Over the 100 V terminals of an indoor transformer, this cover prevents touch, lets the terminals be seen while sealed, and lifts straight off. It sits on a ledge 59 x 100 mm; from the middle of the ledge's outer edge, a wall rises at x = 59, terminals 8 mm high plus lugs stand at x = 31, y = ±18, and M4 threads 10 mm deep lie at x = 7, y = ±28 mm for M4 x 40 sealing screws with 7 mm heads. Each side holds a removable cable plate, 29 x 31 mm and 4.8 mm thick, centred at x = 19.5 and pushed up from below. A 1.2 mm tongue widens the plate to 31.4 x 32.2 mm, centred on y = ±50.7 mm, and its lower corners have notches 2 mm wide and 3.5 mm high. The maker needs 3,000 a year.

Clear flame-retardant polycarbonate shows the terminals and is tough enough for snap lugs. Injection moulding forms it with 2 mm walls and 1° of draft, parted at the rim.

At 54 x 100 mm and 35 mm high it clears the wall by 5 mm, so it lifts freely. The screw seats lie 33.5 mm above the ledge, which gives the 40 mm screws 6.5 mm of thread. Two ribs beside each screw run down to the ledge and take its load, so tightening doesn't bend the roof. The 11 mm nearest the wall are stepped down to 23 mm.

The sides thicken into frames that stand out 3.5 mm and hold a groove for each plate's tongue, with 0.45 mm of play at the foot. Two lugs per doorway catch the notches by 0.6 mm. Their 25° ramps let go again under a firm push. Slides in the mould form the doorways and lugs.

The part in FreeCAD (millimetres):

```python
"""Terminal cover."""

from math import radians, tan
import FreeCAD as App
import Part
from FreeCAD import Vector

WIDTH = 148
EDGE_R = 1
CORNER = 24
LEDGE_W = WIDTH - 2 * CORNER
COVER_L, COVER_H, STEP_X, STEP_H, WALL, DRAFT = 54, 35, 43, 23, 2, 1
SEAL_X, SEAL_Y, SEAL_HOLE, SEAT_D, SEAT_DEPTH = 7, 28, 4.8, 11, 1.5
RIB_L, RIB_T, RIB_PITCH = 11, 1.2, 6.7
ENTRY_X = 19.5
ENTRY_W = 29
ENTRY_H = 31
ENTRY_R = 2.5
FRAME_W, FRAME_H, FRAME_OUT, PLAY = 35.5, 34, 3.5, 0.45
TONGUE = 1.2
TONGUE_Y = LEDGE_W / 2 + 0.7
NOTCH_H = 3.5
LUG_W, LUG_T, LUG_Y, LUG_CATCH = 3.5, 2.7, TONGUE_Y + 1.1, 0.6
RAMP_ANGLE, RAMP_OUT, RAMP_IN = 25, LUG_CATCH + PLAY + 0.1, 0.3
SIDES = (-1, 1)


def drafted_box(width, depth, height, draft):
    """A block centred on the z axis, its four sides leaning in by the draft angle."""
    x, y, lean = width / 2, depth / 2, height * tan(radians(draft))
    block = Part.makeWedge(-x, 0, -y, lean - y, lean - x, x, height, y, y - lean, x - lean)
    return block.rotated(Vector(0, 0, 0), Vector(1, 0, 0), 90)  # a wedge narrows along y


def arch(width, depth, height, radius, draft):
    """A drafted block with its top corners rounded, as seen along y."""
    block = drafted_box(width, depth, height, draft)
    edges = [e for e in block.Edges if e.CenterOfMass.z > height - 0.1 and abs(e.CenterOfMass.x) > 1]
    return block.makeFillet(radius, edges)


def cover_block(inset):
    """The stepped cover with its screw seats: its outside, or with an inset its hollow."""
    low, high = [
        drafted_box(length - 2 * inset, LEDGE_W - 2 * inset, height - inset, DRAFT).translated(Vector(length / 2, 0, 0))
        for length, height in ((COVER_L, STEP_H), (STEP_X, COVER_H))
    ]
    block = low.fuse(high).removeSplitter()
    block = block.makeFillet(EDGE_R - inset / 4, [e for e in block.Edges if e.CenterOfMass.z > 1])
    r = SEAT_D / 2 + inset
    z = COVER_H - SEAT_DEPTH - inset
    for s in SIDES:
        y = s * SEAL_Y
        a, b, c, d = Vector(0, y - r, z), Vector(SEAL_X, y - r, z), Vector(SEAL_X, y + r, z), Vector(0, y + r, z)
        seat = Part.Wire([
            Part.LineSegment(a, b).toShape(),
            Part.Arc(b, Vector(SEAL_X + r, y, z), c).toShape(),
            Part.LineSegment(c, d).toShape(),
            Part.LineSegment(d, a).toShape(),
        ])
        block = block.cut(Part.Face(seat).extrude(Vector(0, 0, 2 * SEAT_DEPTH)))
    if not inset:
        frame = arch(FRAME_W, 2 * FRAME_OUT, FRAME_H, ENTRY_R + WALL, DRAFT)
        for s in SIDES:
            block = block.fuse(frame.translated(Vector(ENTRY_X, s * LEDGE_W / 2, 0)))
    return block.removeSplitter()


def doorway(depth):
    return arch(ENTRY_W + 2 * PLAY, depth, ENTRY_H + PLAY / 2, ENTRY_R, DRAFT / 2)


def cover_hollow():
    """The room inside, as far out as the groove of each entry plate."""
    hollow = cover_block(WALL)
    rib = drafted_box(2 * RIB_L, RIB_T, COVER_H, -DRAFT / 2)  # ribs carry the screws' load to the ledge
    for s in SIDES:
        for t in SIDES:
            hollow = hollow.cut(rib.translated(Vector(0, s * SEAL_Y + t * RIB_PITCH / 2, 0)))
    door = doorway(2 * WALL)
    for s in SIDES:
        hollow = hollow.fuse(door.translated(Vector(ENTRY_X, s * (TONGUE_Y - WALL), 0)))
    groove = arch(ENTRY_W + 2 * (TONGUE + PLAY), TONGUE + 2 * PLAY, ENTRY_H + TONGUE + PLAY / 2, ENTRY_R + TONGUE, DRAFT / 2)
    for s in SIDES:
        hollow = hollow.fuse(groove.translated(Vector(ENTRY_X, s * TONGUE_Y, 0)))
    return hollow.removeSplitter()


slope = tan(radians(RAMP_ANGLE))
# snaps into an entry plate's notch as the doorway springs open; its upper ramp runs into the jamb and lets go again
points = [(RAMP_IN, 0), (LUG_W, 0), (LUG_W, NOTCH_H), (RAMP_OUT, NOTCH_H), (0, NOTCH_H - RAMP_OUT / slope), (0, RAMP_IN / slope)]
profile = Part.makePolygon([Vector(x, -LUG_T / 2, z) for x, z in points + points[:1]])
lug = Part.Face(profile).extrude(Vector(0, LUG_T, 0))
lug.translate(Vector(ENTRY_W / 2 - LUG_CATCH, 0, 0))

cover = cover_block(0).cut(cover_hollow())
door = doorway(2 * WALL)
for s in SIDES:
    cover = cover.cut(door.translated(Vector(ENTRY_X, s * (TONGUE_Y + WALL), 0)))
for s in SIDES:
    for angle in (0, 180):
        turned = lug.rotated(Vector(0, 0, 0), Vector(0, 0, 1), angle)
        cover = cover.fuse(turned.translated(Vector(ENTRY_X, s * (LUG_Y + LUG_T / 2), 0)))
for s in SIDES:
    cover = cover.cut(Part.makeCylinder(SEAL_HOLE / 2, COVER_H, Vector(SEAL_X, s * SEAL_Y, 0)))

result = cover.removeSplitter()
Part.show(result)
```
